The upper end of a robot's hollow, leaning neck needs a level seat for the plate that carries the camera head. Datum: the centre of that seat.

- The neck is an aluminium box tube leaning 27°. Its level-cut end is 60 mm across and 56 mm lengthwise, wall 3 mm, and lies 8 mm below the datum. The joint is permanent.
- The head's plate is 6 mm thick and is held by four M5 × 12 countersunk screws from above, at ±17 mm across and ±15 mm lengthwise. There is no access from below.
- Two 4 mm leads pass through the centre.
- Afterwards a rain tray is slid down over this part along the tube. Its opening is 60.3 mm wide and 54.6 mm deep, measured square to the tube.
- Load: a 100 N push, 122 mm above the datum, from any side.
- Outdoors, -20 to 50 °C; 120 pieces a year.

With no access from below, the screws need threads in this part. I laser-cut it from 8 mm aluminium 6061, bevel its lower outer edge, weld it to the tube, then tap it, so that the heat can't spoil the threads, and coat it last.

The plan matches the tube's end, 60 × 56 mm with 4 mm corners. Anything wider would stop the rain tray. Seen along the tube, the cap takes up 50 + 8 × sin 27° = 53.6 mm of the tray's 54.6 mm. Across, the tray leaves only (60.3 - 60) / 2 = 0.15 mm on each side, so a weld bead that stands proud would stop it. A square edge would leave no room for a flush weld, so the lower outer edge has a 2 mm bevel all round. The weld fills it, and the bead is ground flush with tube and cap before coating.

The push gives 12.2 N m at the seat. Over 30 mm that is about 200 N on each of two screws. They engage 6 mm of thread, more than one diameter. Bending between the screws and the tube's wall stays below 10 MPa. At the weld, 8 mm lower, the push gives 13 N m, or about 240 N on a 60 mm side: 2 MPa over the bevel's 2 mm. The 20 mm centre hole passes both leads and leaves metal round the threads.

The model, in CadQuery:

```python
"""Neck cap. z = 0 is its underside, on the tube's end; the seat, with the brief's datum, is at z = 8."""

import math
import cadquery as cq

NECK_W = 60
NECK_DEPTH = 50
NECK_WALL = 3
NECK_LEAN = 27
NECK_CAP_T = 8
NECK_CAP_SCREW = (17, 15)
NECK_CAP_BEVEL = 2  # room for the weld, which is ground flush


def cos(a):
    return math.cos(math.radians(a))


def corners(x, y):
    return [(i * x, j * y) for i, j in ((-1, -1), (1, -1), (1, 1), (-1, 1))]


NECK_SPAN = NECK_DEPTH / cos(NECK_LEAN)

cap = (
    cq.Workplane("XY")
    .box(NECK_W, NECK_SPAN, NECK_CAP_T, centered=(True, True, False))
    .edges("|Z")
    .fillet(NECK_WALL + 1)
    .faces("<Z")
    .edges()
    .chamfer(NECK_CAP_BEVEL)
    .faces(">Z")
    .workplane(origin=(0, 0, NECK_CAP_T))
    .pushPoints([(0, 0)])
    .hole(20)
    .pushPoints(corners(*NECK_CAP_SCREW))
    .hole(5)
)

result = cap
```
